A pneumatic gripper has two of these sliding jaws, which carry the fingers. Datum: gripper axis and guide floor, jaw closed; it opens 10 outward.
- Guide: T-slot, foot 25 x 12, neck 15, top at 21, ending 60 from the axis. Greased.
- Drive: a wedge 12 wide, on a round 12 stem in the gripper's axis, rises 12.5. Its T-hook leans 38.7° inward, 4 thick and 11 wide on a 5 web, with a 4 groove behind. The hook's outer face starts 23 out and 0.5 up; the head is 7.5 high.
- A cover plate lies at height 21, out to 16.5.
- Fingers: face at 23, M6 at 23.75 and 43.75, 10 H7 seats 4 deep.
- Switch target: 7.9 round, 21 long, axis 2.5 up, centred at 39, with a bridge 6.3 wide; locked from the finger face. An M8 switch looks up at 44.
- Loads: 1,780 N lift, or 104 N m tipping.
- 1,600 a year.

Tipping governs, so the jaw needs all the guide length it can get. Its nose runs under the cover plate to 0.5 from the axis, which makes it 49 long. The reactions are then about 33 apart: 104,000 / 33 = 3,150 N each.

16MnCr5 is milled soft, case-hardened, and ground on the sliding faces to 0.04 play. Small reliefs at the neck's root let the wheel run out. The sole is cut back 0.5 in the middle, so the jaw slides on two runners and the slot edges stay off the floor. Runners and shoulders have grease pockets.

The oblique T-slot is milled before hardening, on an angle plate, with 0.15 play for the hook. A step in the nose, 7.1 from the axis, opens the slot's mouth for assembly.

The target's channel is round with a keyway, and its lips are cut away 8.2 wide where the switch passes. An M3 screw between the finger seats locks the target.

The model, in CadQuery:

```python
"""Jaw."""

import cadquery as cq
from math import atan, cos, degrees, radians, sin

M3_D = 3
M6_D, M6_CORE = 6, 5
MOUTH = 0.15  # countersink beyond a thread's major diameter
LEAD = 0.3  # lead-in of bores and seats
EDGE = 0.4  # broken edges
JAW_STROKE = 10
PISTON_STROKE = 12.5
RAMP = degrees(atan(JAW_STROKE / PISTON_STROKE))  # the hooks' lean from upright
PLAY = 0.04  # in the greased guide; any jaw fits any body
HOOK_PLAY = 0.15  # the jaw's oblique slot is milled to size before hardening and not wire-eroded after it
LENGTH = 120
GUIDE_Z, GUIDE_W, GUIDE_H, NECK_W = 32, 25, 12, 15
SEAT_D, SEAT_DEEP = 10, 4  # for the fingers' centring sleeves
WEDGE_W = 12
WEDGE_GAP = 0.5
WEDGE_Z = GUIDE_Z + WEDGE_GAP
RAMP_X, HOOK_T, HOOK_W, WEB_W, GROOVE_W = 23, 4, 11, 5, 4  # the ramp meets the head's underside at RAMP_X
JAW_TOP = 55
JAW_H = JAW_TOP - GUIDE_Z
JAW_STEP_X, JAW_END_X, JAW_CHAMFER = 17, 49.5, 0.2
NOSE_X, NOSE_H = 0.5, 20.7  # the nose runs under the top plate
JAW_L, JAW_MID_X = JAW_END_X - NOSE_X, (JAW_END_X + NOSE_X) / 2
SIDE_GAP, LIP_GAP, WEB_GAP = 0.2, 0.4, 0.6  # beside faces that don't guide
ROOT_RELIEF_H, ROOT_RELIEF_DEEP = 1, 0.25  # run-out for the grinding wheel, here and in the sleeve seats
ENTRY_X, ENTRY_DEEP = 7.1, 1.2  # step in the nose: it opens the slot's mouth, stops the jaw on the hook's tip in assembly, and keeps IP40 at the top plate when open
CORE_W, SOLE_RELIEF = WEDGE_W + 2 * SIDE_GAP, 0.5  # the jaw slides on two runners, and the slots' edges stay off the floor
GREASE_Y, GREASE_L, GREASE_W, GREASE_DEEP = 20, 24, 2, 0.4  # grease pockets in runners and shoulders
FINGER_GAP, FINGER_PITCH = 47.5, 20
FINGER_X = (FINGER_GAP / 2, FINGER_GAP / 2 + FINGER_PITCH)
FINGER_TAP_DEEP, FINGER_TAP_DRILLED = 13, 14.6
LOCK_X, LOCK_HOLE_D = sum(FINGER_X) / 2, 3.1
LOCK_HOLE_DEEP = 10
BUSH_PITCH = 88
TARGET_Z, TARGET_BORE_D, KEYWAY_W, KEYWAY_TOP = 2.5, 8, 6.5, 6.6
TARGET_BORE_X, KEYWAY_X = 25, 28.5
WINDOW_W = 8.2  # the channel's lips are cut away where the switch passes
BRIDGE_Z = 4.1
TARGET_X = (BUSH_PITCH - JAW_STROKE) / 2
UP = (True, True, False)


def ramp_plane(z):
    """The outer face of a hook whose head stands at z: x runs up the slope, and z points into the jaw."""
    a = radians(RAMP)
    return cq.Plane(origin=(RAMP_X, 0, z), xDir=(-sin(a), 0, cos(a)), normal=(cos(a), 0, sin(a)))


def jaw_block(width, z, height):
    """Foot or neck, standing on z."""
    return (
        cq.Workplane("XY", origin=(JAW_MID_X, 0, z))
        .box(JAW_L, width, height, centered=UP)
        .edges("|Z")
        .chamfer(LEAD)
    )


foot_top, neck = GUIDE_H - PLAY / 2, NECK_W - PLAY

# T-section with all its sliding edges broken, stepped down to pass under the top plate
jaw = jaw_block(GUIDE_W - 2 * SIDE_GAP, PLAY / 2, GUIDE_H - PLAY).faces("|Z").edges().chamfer(EDGE)
jaw = jaw.union(jaw_block(neck, GUIDE_H / 2, JAW_H - GUIDE_H / 2))
jaw = jaw.cut(
    cq.Workplane("XY", origin=(JAW_MID_X, 0, foot_top))
    .rarray(1, neck, 1, 2)
    .box(JAW_L, 2 * ROOT_RELIEF_DEEP, ROOT_RELIEF_H, centered=UP)
)
for x, z in ((JAW_STEP_X, NOSE_H), (ENTRY_X, NOSE_H - ENTRY_DEEP)):
    jaw = jaw.cut(cq.Workplane("XY", origin=(0, 0, z)).box(2 * x, GUIDE_W, JAW_H, centered=UP))
jaw = jaw.faces(">Z").edges().chamfer(JAW_CHAMFER)

# Two runners underneath, and grease pockets in them and in the shoulders
jaw = jaw.cut(cq.Workplane("XY", origin=(JAW_MID_X, 0, 0)).box(JAW_L, CORE_W, SOLE_RELIEF, centered=UP))
for z in (PLAY / 2, foot_top):
    jaw = jaw.cut(
        cq.Workplane("XY", origin=(JAW_MID_X, 0, z))
        .rarray(1, GREASE_Y, 1, 2)
        .slot2D(GREASE_L, GREASE_W)
        .extrude(GREASE_DEEP, both=True)
    )

# Oblique T-slot for the hook, the way for its web, and room for the wedge's core and stem
ramp = ramp_plane(WEDGE_Z - GUIDE_Z)
for offset, width, deep in (
    (HOOK_PLAY / 2, HOOK_W + 2 * SIDE_GAP, HOOK_T + HOOK_PLAY),
    (HOOK_PLAY / 2, WEB_W + 2 * WEB_GAP, HOOK_T + GROOVE_W),
    (LIP_GAP - HOOK_T - GROOVE_W, CORE_W, RAMP_X),
):
    jaw = jaw.cut(cq.Workplane(ramp).workplane(offset=offset).rect(LENGTH, width).extrude(-deep))

# Finger face: M6 with 10 H7 sleeve seats
fingers = [(x, 0) for x in FINGER_X]
jaw = (
    jaw.faces(">Z")
    .workplane(origin=(0, 0, JAW_H))
    .pushPoints(fingers)
    .cskHole(SEAT_D, SEAT_D + 2 * LEAD, 90, SEAT_DEEP)
    .pushPoints(fingers)
    .hole(M6_D, FINGER_TAP_DEEP)
    .pushPoints(fingers)
    .hole(M6_CORE, FINGER_TAP_DRILLED)
)
jaw = jaw.cut(
    cq.Workplane("XY", origin=(0, 0, JAW_H - SEAT_DEEP))
    .pushPoints(fingers)
    .circle(SEAT_D / 2 + ROOT_RELIEF_DEEP)
    .extrude(ROOT_RELIEF_H)
)

# Round channel for the switch target, its keyway, the window over the switch, and the lock screw
jaw = jaw.copyWorkplane(cq.Workplane("YZ", origin=(JAW_END_X, 0, TARGET_Z))).cskHole(
    TARGET_BORE_D, TARGET_BORE_D + 2 * LEAD, 90, JAW_END_X - TARGET_BORE_X
)
jaw = jaw.cut(
    cq.Workplane("XY", origin=(JAW_END_X, 0, 0))
    .slot2D(2 * (JAW_END_X - KEYWAY_X) + KEYWAY_W, KEYWAY_W)
    .extrude(KEYWAY_TOP)
)
jaw = jaw.cut(
    cq.Workplane("XY", origin=(TARGET_X, 0, 0))
    .slot2D(2 * (BUSH_PITCH / 2 - TARGET_X) + WINDOW_W, WINDOW_W)
    .extrude(BRIDGE_Z)
)
jaw = (
    jaw.copyWorkplane(cq.Workplane("XY", origin=(0, 0, JAW_H)))
    .pushPoints([(LOCK_X, 0)])
    .cskHole(LOCK_HOLE_D, LOCK_HOLE_D + 2 * MOUTH, 90, LOCK_HOLE_DEEP)
    .pushPoints([(LOCK_X, 0)])
    .hole(M3_D, JAW_H - TARGET_Z)
)

result = jaw
```
